This part joins a servo motor to its machine and carries the front shaft bearing; 40,000 are needed a year. Measured rearward from the mounting face, the machine offers a 110 mm pilot bore, 6 deep in front of that face, and four M8 bolts on a 145 mm circle at 45° to the sides of a 130 mm square. The motor frame begins at 18 mm with a 117 H6 bore, four M6 threads at (59.5, 34) and its quarter turns, and a 3 mm dowel standing out 3 mm at (53.5, -34). The 62 × 16 bearing lies from -2 to 14, true to the frame bore within 0.025; its retainer, 80 across, has four M3 screws on a 71 mm circle. A slinger 43.2 across turns in the shaft opening. The winding starts at 9.5, between radii 41 and 55. The bearing brings 1.13 kN sideways and 472 N forward. The frame joint must hold IP67.

The shape is a deep dish with a bearing hub in its middle, and 40,000 a year pays for a die. I cast it in A380, parted at the mounting face, with 0.5 mm left on faces to be machined.

The spigot and bearing seat are turned together from the rear, which keeps them true to each other. A groove in the spigot squeezes 1.5 mm O-ring cord into 1.2 mm. The bearing rests on a 4 mm shoulder that takes the forward thrust, and the 44 mm mouth leaves 0.4 mm round the slinger.

Eight ribs, 3.6 mm wide, tie the hub to the outer wall. They stop at 8 mm, 1.5 mm short of the winding. Pockets 8.5 mm deep core out the flange between its rim and the pilot, so that less thick metal is left to shrink. The M6 heads sit in recesses 7 mm deep, below the mounting face. An undercut at the pilot's root lets a sharp-edged machine bore seat flat.

The model, in CadQuery:

```python
"""Front bracket."""

import cadquery as cq
from math import asin, copysign, cos, degrees, radians, sin, sqrt, tan

STOCK = 0.5  # left on faces that are machined
DRAFT, CORE_DRAFT = 1, 2  # degrees, outside and inside
LEAD, BLEND = 0.5, 0.8  # lead-in chamfer, and the radius in a casting's corners
SPIGOT_PLAY = 0.005
FLANGE, FLANGE_T, FLANGE_CORNER = 130, 12, 18.5
PILOT_R, PILOT_H = 54.99, 6
UNDERCUT, UNDERCUT_W = 0.4, 2  # at the pilot's root, so that a sharp-edged bore lands on the mounting face
BOLT_R, BOLT_HOLE = 72.5, 9
NOTCH_W, NOTCH_H = 13, 7
RIM_W, POCKET_ENDS, POCKET_Z, ROUND_POCKETS = 3.5, (-43, 24), 8.5, {(47.5, 41): 7, (59.3, 46): 4.5, (59.3, -47.5): 4.5}
FRAME_FRONT = 18
TUBE_R = 62
RAIL_AT = 34
RAIL_W = 12
EDGE_R = 0.6
TIE_AT = (59.5, RAIL_AT)
TIE_HOLE = 6.6
RAIL_POCKET_W, RAIL_POCKET_Z, ROOT_AT, ROOT_D, ROOT_DEPTH = 5.5, 11.5, (52.2, RAIL_AT), 4.4, 7
DOWEL_AT = (53.5, -RAIL_AT)
DOWEL_L = 8
DOWEL_IN = 5
DOWEL_FREE_D = 3.2
FRONT_SEAT_R = 58.5
SPIGOT_L = 4.5
FRONT_INNER_R = 55.8
GLAND_W = 2.1
GLAND_DEPTH = 1.2
GLAND_AT = 1.9
FRONT_BEARING, FRONT_BEARING_Z = (30, 62, 16), -2
FRONT_HUB_R, FRONT_HUB_Z, FRONT_WALL_Z, RIB_Z, RIB_W, RETAINER_BOSS_R = 35.5, 15, -2, 8, 3.6, 4.6
FRONT_MOUTH_R = 22
RETAINER_R = 40
RETAINER_SCREW_R = 35.5
RETAINER_THREAD = 3
RETAINER_DEPTH = 8
THREADS = {2.5: (0.45, 2.05), 3: (0.5, 2.5), 4: (0.7, 3.3), 5: (0.8, 4.2), 6: (1, 5)}
CORNER_R = 1.5  # in the plan of the neck and the pockets


def polar(r, angle):
    return r * cos(radians(angle)), r * sin(radians(angle))


def pinwheel(x, y):
    """A point and its copies at each quarter turn."""
    return [(x, y), (-y, x), (-x, -y), (y, -x)]


def lean(depth, angle=DRAFT):
    return depth * tan(radians(angle))


def level(z):
    return cq.Workplane("XY", origin=(0, 0, z))


def turned(*points):
    """A half section through the axis, from (r, z) corners, revolved."""
    return cq.Workplane("XZ").polyline(points).close().revolve(360, (0, 0, 0), (0, 1, 0))


def drafted(outline, z, height, angle=DRAFT, rounded=0):
    """The outline raised from z, its walls leaning in by the angle and its end rounded."""
    foot = outline(level(z), 0).val()
    end = outline(level(z + height), lean(height, angle)).val()
    prism = cq.Workplane(obj=cq.Solid.makeLoft([foot, end], True))
    return prism.faces(">Z").edges().fillet(rounded) if rounded else prism


def pins(places, r, z, height, angle=CORE_DRAFT, rounded=0):
    """Round tapered pins, raised from z or sunk for a negative height."""
    way, length = copysign(1, height), abs(height)
    pin = cq.Workplane(obj=cq.Solid.makeCone(r, r - lean(length, angle), length, cq.Vector(0, 0, z), cq.Vector(0, 0, way)))
    if rounded:
        pin = pin.faces(">Z" if height > 0 else "<Z").edges().fillet(rounded)
    return pin.newObject([pin.val().translate(cq.Vector(x, y, 0)) for x, y in places])


def quarters(part):
    """A part and its copies at each quarter turn."""
    return part.newObject([part.val().rotate(cq.Vector(0, 0, 0), cq.Vector(0, 0, 1), 90 * k) for k in range(4)])


def drill_depth(d, thread):
    """Full-diameter depth of the tap drill for a blind thread."""
    return thread + 3 * THREADS[d][0]


def tapped(d, thread):
    """A blind tapped hole, entering at z = 0 toward -z, with the 140 degree point of its drill."""
    r, deep = THREADS[d][1] / 2, drill_depth(d, thread)
    return turned((0, 0), (d / 2, 0), (d / 2, -thread), (r, -thread), (r, -deep), (0, -deep - lean(r, 20)))


def spigot(seat_r, face_z, way):
    """Outline of a bracket's spigot with its O-ring groove, from the joint face to the tip."""
    r, floor, z = seat_r - SPIGOT_PLAY, seat_r - GLAND_DEPTH, lambda s: face_z + way * s
    near, far = GLAND_AT - GLAND_W / 2, GLAND_AT + GLAND_W / 2
    return [(r, z(0)), (r, z(near)), (floor, z(near)), (floor, z(far)), (r, z(far)), (r, z(SPIGOT_L - LEAD)), (r - LEAD, z(SPIGOT_L))]


BOLTS = [polar(BOLT_R, 45 + 90 * k) for k in range(4)]
RETAINER_SCREWS = [polar(RETAINER_SCREW_R, 45 + 90 * k) for k in range(4)]
FRONT_BORE_R, FRONT_TIP = FRONT_BEARING[1] / 2, FRAME_FRONT + SPIGOT_L
PILOT = [(PILOT_R - LEAD, -PILOT_H), (PILOT_R, LEAD - PILOT_H), (PILOT_R, -UNDERCUT_W), (PILOT_R - UNDERCUT, -UNDERCUT_W / 2), (PILOT_R - UNDERCUT, 0)]
FRONT_BORE = [(FRONT_BORE_R + LEAD, FRONT_HUB_Z), (FRONT_BORE_R, FRONT_HUB_Z - LEAD), (FRONT_BORE_R, FRONT_BEARING_Z), (FRONT_MOUTH_R, FRONT_BEARING_Z)]


def square(plane, inset):
    """Outline of the flange."""
    side = FLANGE - 2 * FLANGE_CORNER
    return plane.rect(side, side).offset2D(FLANGE_CORNER - inset)


def neck(plane, inset):
    """Outline of the tube's seat and the lugs at the rails' ends, blended into each other."""
    r, blend = TUBE_R + 0.3 - inset, CORNER_R + inset
    half, end = RAIL_W / 2 + 0.2 - inset, FLANGE / 2 + 2 - inset
    first = degrees(asin((-RAIL_AT - half - blend) / (r + blend)))
    path = plane.moveTo(*polar(r, first))
    for k in range(4):
        for rail, middle in ((-RAIL_AT, 0), (RAIL_AT, 45)):
            near = degrees(asin((rail - half - blend) / (r + blend)))
            far = degrees(asin((rail + half + blend) / (r + blend)))
            (ax, ay), (bx, by) = polar(r + blend, near), polar(r + blend, far)
            (au, av), (bu, bv) = polar(blend, (near + 270) / 2), polar(blend, (far + 450) / 2)
            path = (
                path.threePointArc(pinwheel(ax + au, ay + av)[k], pinwheel(ax, rail - half)[k])
                .lineTo(*pinwheel(end, rail - half)[k])
                .lineTo(*pinwheel(end, rail + half)[k])
                .lineTo(*pinwheel(bx, rail + half)[k])
                .threePointArc(pinwheel(bx + bu, by + bv)[k], pinwheel(*polar(r, far))[k])
                .threePointArc(pinwheel(*polar(r, middle))[k], pinwheel(*polar(r, 2 * middle - far))[k])
            )
    return path.close()


def hollow(plane, inset):
    """Outline of the long pocket between the flange's rim and the pilot."""
    near, far = POCKET_ENDS[0] + CORNER_R, POCKET_ENDS[1] - CORNER_R
    x, r = FLANGE / 2 - RIM_W - CORNER_R, PILOT_R + RIM_W - STOCK + CORNER_R
    return (
        plane.moveTo(x, near)
        .lineTo(x, far)
        .lineTo(sqrt(r**2 - far**2), far)
        .threePointArc((r, 0), (sqrt(r**2 - near**2), near))
        .close()
        .offset2D(CORNER_R - inset)
    )


def notches():
    """Recesses for the heads of the frame screws, open to the flange's edge."""
    def slot(plane, inset):
        width = NOTCH_W + 0.4
        return plane.center(TIE_AT[0] + NOTCH_W / 2, TIE_AT[1]).slot2D(NOTCH_W + width - 2 * inset, width - 2 * inset)

    return quarters(drafted(slot, -STOCK, NOTCH_H + STOCK, CORE_DRAFT, LEAD))


def pockets():
    """They core the flange out from the mounting face, between its rim, the pilot and the bolts."""
    def under_rail(plane, inset):
        return plane.center(ROOT_AT[0] + 2.8, -RAIL_AT).slot2D(2 * RAIL_POCKET_W - 2 * inset, RAIL_POCKET_W - 2 * inset)

    cores = [quarters(drafted(hollow, -STOCK, POCKET_Z + STOCK, CORE_DRAFT, BLEND))]
    for place, d in ROUND_POCKETS.items():
        cores.append(pins(pinwheel(*place), d / 2, -STOCK, POCKET_Z + STOCK, rounded=BLEND))
    cores.append(quarters(drafted(under_rail, POCKET_Z - 1, RAIL_POCKET_Z - POCKET_Z + 1, CORE_DRAFT, BLEND)))
    return cores


def root_cores(face_z, way):
    """The die's pins that hollow a bracket's lugs from the joint face, beside the frame screws."""
    return pins(pinwheel(*ROOT_AT), ROOT_D / 2, face_z, way * ROOT_DEPTH, 3, BLEND)


def ribbed(room, ribs, bosses, *tops):
    """The room inside a casting, less the ribs and bosses that stand in it up to these heights, filleted along their roots."""
    walls = room.val().Shells()[0]
    standing = cq.Compound.makeCompound(ribs.vals() + bosses.vals())

    def is_root(edge):
        middle = cq.Vertex.makeVertex(*edge.positionAt(0.5).toTuple())
        return (
            all(abs(edge.Center().z - z) > 0.1 for z in tops)
            and walls.distance(middle) < 0.01
            and standing.distance(middle) < 0.01
        )

    return room.cut(ribs).cut(bosses).edges().filter(is_root).fillet(BLEND)


def front_casting():
    """The front bracket as it leaves the die, which parts at the mounting face."""
    top, tip, hub = FRAME_FRONT + STOCK, FRONT_TIP + STOCK, FRONT_HUB_Z + STOCK
    face, wall_r = -PILOT_H - STOCK, FRONT_INNER_R - lean(tip - 6, CORE_DRAFT)
    ribs = (
        level(FRONT_WALL_Z - 1)
        .polarArray((FRONT_HUB_R + PILOT_R) / 2, 22.5, 360, 8)
        .rect(PILOT_R - FRONT_HUB_R + 3, RIB_W)
        .extrude(RIB_Z - FRONT_WALL_Z + 1, taper=CORE_DRAFT)
    )
    bosses = pins(RETAINER_SCREWS, RETAINER_BOSS_R, FRONT_WALL_Z - 1, hub - FRONT_WALL_Z + 1)
    # room for the front coil ends, round the bearing hub
    room = (
        turned((0, tip), (0, hub), (FRONT_HUB_R, hub), (FRONT_HUB_R + lean(hub - FRONT_WALL_Z, CORE_DRAFT), FRONT_WALL_Z),
               (PILOT_R - 5, FRONT_WALL_Z), (wall_r, 6), (FRONT_INNER_R, tip))
        .edges("%CIRCLE")
        .filter(lambda edge: edge.Center().z < 7)
        .fillet(1.5)
    )
    core = ribbed(room, ribs, bosses, RIB_Z, hub)
    barrel = turned((0, face), (PILOT_R + STOCK, face), (PILOT_R + STOCK + 0.2, -STOCK), (FRONT_SEAT_R + STOCK + 0.2, top),
                    (FRONT_SEAT_R + STOCK, tip), (0, tip))
    casting = (
        drafted(neck, FLANGE_T - 1, top - FLANGE_T + 1, CORE_DRAFT)
        .intersect(drafted(square, -STOCK, tip + STOCK))
        .union(drafted(square, -STOCK, FLANGE_T + STOCK, rounded=EDGE_R))
        .union(barrel)
        .cut(core)
    )
    for hollows in (notches(), *pockets(), root_cores(top, -1)):
        casting = casting.cut(hollows)
    return casting


out = FLANGE
bracket = (
    front_casting()
    .cut(turned((0, -PILOT_H), *PILOT, (out, 0), (out, -out), (0, -out)))
    .cut(turned((out, FRAME_FRONT), *spigot(FRONT_SEAT_R, FRAME_FRONT, 1), (0, FRONT_TIP), (0, out), (out, out)))
    .cut(turned((0, FRONT_TIP), (RETAINER_R + 2, FRONT_TIP), (RETAINER_R + 2, FRONT_HUB_Z), *FRONT_BORE,
                (FRONT_MOUTH_R, -PILOT_H), (0, -PILOT_H)))
)
for places, d in ((BOLTS, BOLT_HOLE), (pinwheel(*TIE_AT), TIE_HOLE)):
    bracket = bracket.copyWorkplane(level(FRONT_TIP)).pushPoints(places).hole(d)
for x, y in RETAINER_SCREWS:
    bracket = bracket.cut(tapped(RETAINER_THREAD, RETAINER_DEPTH).translate((x, y, FRONT_HUB_Z)))
bracket = bracket.copyWorkplane(level(FRAME_FRONT)).pushPoints([DOWEL_AT]).hole(DOWEL_FREE_D, DOWEL_L - DOWEL_IN + 1)

result = bracket
```
